Each wheel of a combat robot turns on a fixed 25 mm stub axle. A welded sleeve, 35 mm outside, ends 9 mm short of the first 6205 ball bearing, and this part fills that gap. An M10 bolt in the axle's end squeezes sleeve, part and bearing inner rings together with about 25 kN. The bearing's inner ring is 33.6 mm across at its face, and everything outside that turns. The wheel wells are open to dirt. Four are needed a year.

The part only passes clamping force, so it is a plain ring with two parallel faces, turned from C45 bar. Its length is the 9 mm gap.

The bore is 25.1 mm, so it slides over the axle without carrying load on it. The outside is 32 mm, 0.8 mm inside the edge of the bearing's inner ring, so it can't rub on the seal. With 0.5 mm chamfers the end faces keep 220 mm2, and 25 kN gives 114 MPa, well below yield. Aluminium would save only some 14 g a piece, so steel stays. Blackening gives it modest protection against rust.

The part in build123d (millimetres):

```python
"""Axle collar."""

from math import hypot
from build123d import *

EDGE = 0.5  # lead-in chamfers
SLEEVE_Y1 = 177
AXLE_D = 25
BEARING_W = 15
COLLAR_D = 32
HUB_Y0 = 183
HUB_Y1 = 286
HUB_LIP = 3
BEARING_Y = (HUB_Y0 + HUB_LIP, HUB_Y1 - BEARING_W)


def turned(profile):
    """A body of revolution about z from (radius, z) corners; a third number is a chamfer there."""
    points = []
    for before, (r, z, *size), after in zip(profile[-1:] + profile[:-1], profile, profile[1:] + profile[:1]):
        for other in (before, after) if size else (None,):
            step = size[0] / hypot(other[0] - r, other[1] - z) if size else 0
            points.append((r + (other[0] - r) * step, z + (other[1] - z) * step) if size else (r, z))
    with BuildPart() as body:
        with BuildSketch(Plane.XZ):
            Polygon(*points, align=None)
        revolve(axis=Axis.Z)
    return body.part


bore = AXLE_D + 0.1
outside = COLLAR_D
length = BEARING_Y[0] - SLEEVE_Y1
edge = EDGE

size = (edge,) if edge else ()

result = turned([(bore / 2, 0, *size), (outside / 2, 0, *size), (outside / 2, length, *size), (bore / 2, length, *size)])
```
